The rotating shell of a gearless motor wheel: tyre outside, motor inside. Datum: the tyre's inner side face, measured outward along the axle.

- Solid tyre, 68 mm wide, for a 134 mm rim. Its outer lip, 109 mm in bore, lies from 58 to 64.4 and is clamped by a 126 mm disc with five M4 screws on a 100 mm circle.
- Magnet ring, 116.9 mm outside, from 24 to 46, glued in. It runs 0.5 mm from the fixed stator.
- Ball bearing 15 x 32 x 9, from 50 to 59, outer ring pressed in.
- Encoder ring, 60 mm outside, from 47.5 to 51.
- Inner cover, 134 mm outside, with a 116.9 mm spigot; it seats at -6 with six M4 screws on a 125.5 mm circle.
- Load: 800 N at 34, torque 15 N m.
- Spray and puddles: no water may enter.
- 240 a year.

The 0.5 mm gap between magnets and stator decides the process. Magnet bore, cover fit and bearing seat must run true to each other, so all are turned from the open side in one chucking, from 6061-T6 bar.

The 117 mm bore ends in a step at 46 that locates the magnet ring. With the 134 mm rim this leaves a wall of 8.5 mm, enough for the cover's M4 threads with 2.25 mm on each side. The bearing seat is 31.98 mm for a light press, and a 24 mm relief behind it keeps the shoulder off the inner ring.

Outside, the rim steps down to 112 mm at 58, where the tyre's lip is clamped. On a smooth rim only the tyre's stretch and its clamped lip would take the 15 N m, which is 224 N at the rim, and wet rubber can't be trusted with that. So the rim has a straight knurl of 1.6 mm pitch from 30 to 54, rolled before the bore is finished. Its 263 crests share the 224 N, less than 1 N each. The band is turned to 133.4 mm first, as rolling lifts the crests to 134 mm; under the grooves, 0.7 mm deep, the wall is still 7.8 mm.

Five pockets, 8 mm deep, lighten the face and leave spokes 8 mm wide; the floor behind them is still 5 to 6 mm thick. No hole goes through: the disc's threads are drilled 10 mm deep into 14 mm of metal, so the outer face needs no seal.

CAD program (CadQuery, mm):

```python
"""Hub."""

import math
import cadquery as cq

SPOKES = 5
SPOKE_W = 8
DISC_SCREW_R = 50
HUB_R, HUB_BORE_R, HUB_MOUTH, HUB_FLOOR, HUB_STEP, HUB_FACE, HUB_NOSE_R = 67, 58.5, -6, 50, 58, 64, 56
POCKET_DEEP, POCKET_R = 8, (21, 44)
COVER_SCREW_R = 62.75
COVER_SCREWS = 6
OUTER_BEARING = (15, 32, 9)
RING_PRESS = 0.02
LEAD_IN = 0.5
RELIEF = (12, 1)
DISC_THREAD = (8.5, 10)
COVER_THREAD = (10, 12)
STACK = (25, 45)
ENCODER_RING = (44, 60, 3.5)
ENCODER_SEAT = 1
KNURL_Z, KNURL_PITCH, KNURL_DEEP = (30, 54), 1.6, 0.7  # rolled, with 90 degree grooves
TAP_DRILL = {3: 2.5, 4: 3.3, 5: 4.2, 6: 5}


def turned(outline):
    """A body of revolution about z through points (r, z)."""
    return cq.Workplane("XZ").polyline(outline).close().revolve(360, (0, 0), (0, 1))


def tapped(d, radius, count, mouth, way, thread, drilled):
    """The room of a ring of blind tapped holes."""
    ring = cq.Workplane("XY", origin=(0, 0, mouth)).polarArray(radius, 0, 360, count)
    return ring.circle(d / 2).extrude(way * thread).union(ring.circle(TAP_DRILL[d] / 2).extrude(way * drilled, combine=False))


def spoke_gaps(inner, outer, spoke, corner, bottom, height):
    """The openings between the spokes."""
    plane = cq.Workplane("XY", origin=(0, 0, bottom))
    spokes = plane.polarArray((inner + outer) / 2, 0, 360, SPOKES).rect(outer - inner + 4, spoke).extrude(height)
    return plane.circle(outer).circle(inner).extrude(height).cut(spokes).edges("|Z").fillet(corner)


def hub_pockets():
    return spoke_gaps(*POCKET_R, SPOKE_W, 3.5, HUB_FACE - POCKET_DEEP, POCKET_DEEP)


HUB_OUTSIDE = [(HUB_NOSE_R - 0.5, HUB_FACE), (HUB_NOSE_R, HUB_FACE - 0.5), (HUB_NOSE_R, HUB_STEP), (HUB_R - 1.5, HUB_STEP), (HUB_R, HUB_STEP - 1.5), (HUB_R, HUB_MOUTH)]
HUB_SEAT_R = (OUTER_BEARING[1] - RING_PRESS) / 2
AXLE_TIP = HUB_FLOOR + OUTER_BEARING[2]
RECESS_R, RECESS_Z = ENCODER_RING[1] / 2 + 0.03, HUB_FLOOR + ENCODER_SEAT
HUB_INSIDE = [(HUB_BORE_R + 0.5, HUB_MOUTH), (HUB_BORE_R, HUB_MOUTH + 1), (HUB_BORE_R, STACK[1] + 1), (HUB_BORE_R - 3, STACK[1] + 1), (HUB_BORE_R - 3, HUB_FLOOR),
              (RECESS_R + 0.3, HUB_FLOOR), (RECESS_R, HUB_FLOOR + 0.3), (RECESS_R, RECESS_Z), (HUB_SEAT_R + LEAD_IN, RECESS_Z), (HUB_SEAT_R, RECESS_Z + LEAD_IN), (HUB_SEAT_R, AXLE_TIP)]

grooves = round(2 * math.pi * HUB_R / KNURL_PITCH)
groove = (
    cq.Workplane("XY")
    .polyline([(-KNURL_DEEP, 0), (0.05, -KNURL_DEEP - 0.05), (0.05, KNURL_DEEP + 0.05)])
    .close()
    .extrude(KNURL_Z[1] - KNURL_Z[0])
    .val()
)
knurl = (
    cq.Workplane("XY", origin=(0, 0, KNURL_Z[0]))
    .polarArray(HUB_R, 180 / grooves, 360, grooves)
    .eachpoint(lambda loc: groove.moved(loc), useLocalCoordinates=True)
)

hub = (
    turned([(0, HUB_FACE), *HUB_OUTSIDE, *HUB_INSIDE, (0, AXLE_TIP)])
    .cut(cq.Workplane("XY", origin=(0, 0, AXLE_TIP)).circle(RELIEF[0]).extrude(RELIEF[1]))  # the shoulder meets the outer ring only
    .cut(hub_pockets())
    .cut(tapped(4, DISC_SCREW_R, SPOKES, HUB_FACE, -1, *DISC_THREAD))
    .cut(tapped(4, COVER_SCREW_R, COVER_SCREWS, HUB_MOUTH, 1, *COVER_THREAD))
    .cut(knurl)  # the knurl keeps the tyre from turning
)

result = hub
```
